An underwater thruster is fixed to a 40 mm titanium tube that crosses its axis, and needs a front end that joins the two, ten a year. With the crossing point as datum, the motor tube, 56 mm outside, starts 30 mm aft with an M52 × 1 thread and a 50 mm seal bore 23 mm deep in all; a bearing of 10 × 22 × 6 mm sits with its front face 46 mm aft, and a 7 mm hose, potted in a sleeve of 9 mm outside that keeps the oil in, runs from the crossing tube into the motor 17 mm off the axis. The propeller brings 160 N of thrust, forward on to this bearing, and up to 8 N m of torque; oil inside stays about 0.5 bar above the sea at any depth, and a round-ended channel of 56.2 mm that ends 40.1 mm ahead of the datum limits the outside.

With oil and sea nearly balanced, no wall here has to resist depth. Aluminium 6061-T6, hard anodised against the sea, is strong enough and turns well. Beside titanium it would pit wherever that film is scratched, so the head is bonded on to its tube, and the thruster carries a zinc anode.

The outside is a 56 mm cylinder with a ball nose that fills the channel. A 40.1 mm cross bore takes the titanium tube and leaves up to 8 mm of metal on either side. The tube, as it crosses the head, holds it against the 8 N m. An M6 hole along the axis, through the nose, takes a screw that stops the head sliding or tipping on the tube.

The aft end is a 22 mm spigot with the M52 × 1 thread and an O-ring groove. The bearing seat inside it has a shoulder that takes the forward thrust. The hose passes through a 9 mm hole between that seat and the groove, with 1.5 mm of metal on each side. That is thin. The outer wall carries little more than the oil's 0.5 bar, but the inner one also grips the bearing, which is pressed in 0.012 mm tight and pushes on its seat with about 10 MPa, or 14 MPa in cold water. Even if these 1.5 mm took all of that, 14 × 11 / 1.5 gives 103 MPa, against a yield of 275 MPa.

CAD program (FreeCAD, mm):

```python
"""Pod head."""

import FreeCAD as App
import Part
from FreeCAD import Vector

POD_D = 56
POD_NOSE = -40
SPAR_D = 40
POD_SEAL = 50
POD_THREAD = 52
POD_TUBE = (30, 250)
SPIGOT_L = 22
FRONT_BEARING_Z = 46
LEAD_Y = -17
LEAD_HOLE = 9


def peg(points, along, d, length):
    """Cylinders that start at the points."""
    return [Part.makeCylinder(d / 2, length, Vector(*p), along) for p in points]


def turn(*corners):
    """Revolves a profile of (diameter, z) corners about Z."""
    points = [Vector(d / 2, 0, z) for d, z in corners]
    return Part.Face(Part.makePolygon(points + points[:1])).revolve(Vector(0, 0, 0), Z, 360)


Y = Vector(0, 1, 0)
Z = Vector(0, 0, 1)


def seal_groove(seal, z, cord=2.5):
    """Corners of an O-ring's groove in a spigot for that bore: a fifth of the cord is squeezed."""
    return [(seal - 0.1, z), (seal - 1.6 * cord, z), (seal - 1.6 * cord, z + cord + 1), (seal - 0.1, z + cord + 1)]


SPIGOT_GROOVE = 15
BEARING_GRIP = 0.012


def threaded_spigot(thread, seal, shoulder, way=1):
    """Corners of a spigot with a 1 mm thread and an O-ring, from its shoulder to its end. It is tightened to 30 N m."""
    corners = [(thread - 2, 0), (thread - 2, 2), (thread, 2), (thread, 8), (seal - 0.1, 9), *seal_groove(seal, SPIGOT_GROOVE), (seal - 0.1, SPIGOT_L - 1), (seal - 1.1, SPIGOT_L)]
    return [(d, shoulder + way * z) for d, z in corners]


r, end = POD_D / 2, POD_TUBE[0] + SPIGOT_L
head = turn((0, POD_NOSE + r), (POD_D, POD_NOSE + r), (POD_D, POD_TUBE[0]), *threaded_spigot(POD_THREAD, POD_SEAL, POD_TUBE[0]),
            (22 - BEARING_GRIP, end), (22 - BEARING_GRIP, FRONT_BEARING_Z), (17, FRONT_BEARING_Z), (17, FRONT_BEARING_Z - 3), (0, FRONT_BEARING_Z - 3))
nose = Part.makeSphere(r, Vector(0, 0, POD_NOSE + r), Z, -90, 0, 360)
head = head.fuse(nose).removeSplitter()
head = head.cut(peg([(0, -POD_D, 0)], Y, SPAR_D + 0.1, 2 * POD_D))
head = head.cut(peg([(0, LEAD_Y, 0)], Z, LEAD_HOLE, end))
head = head.cut(peg([(0, 0, 0)], -Z, 6, POD_D))

result = head
Part.show(result)
```
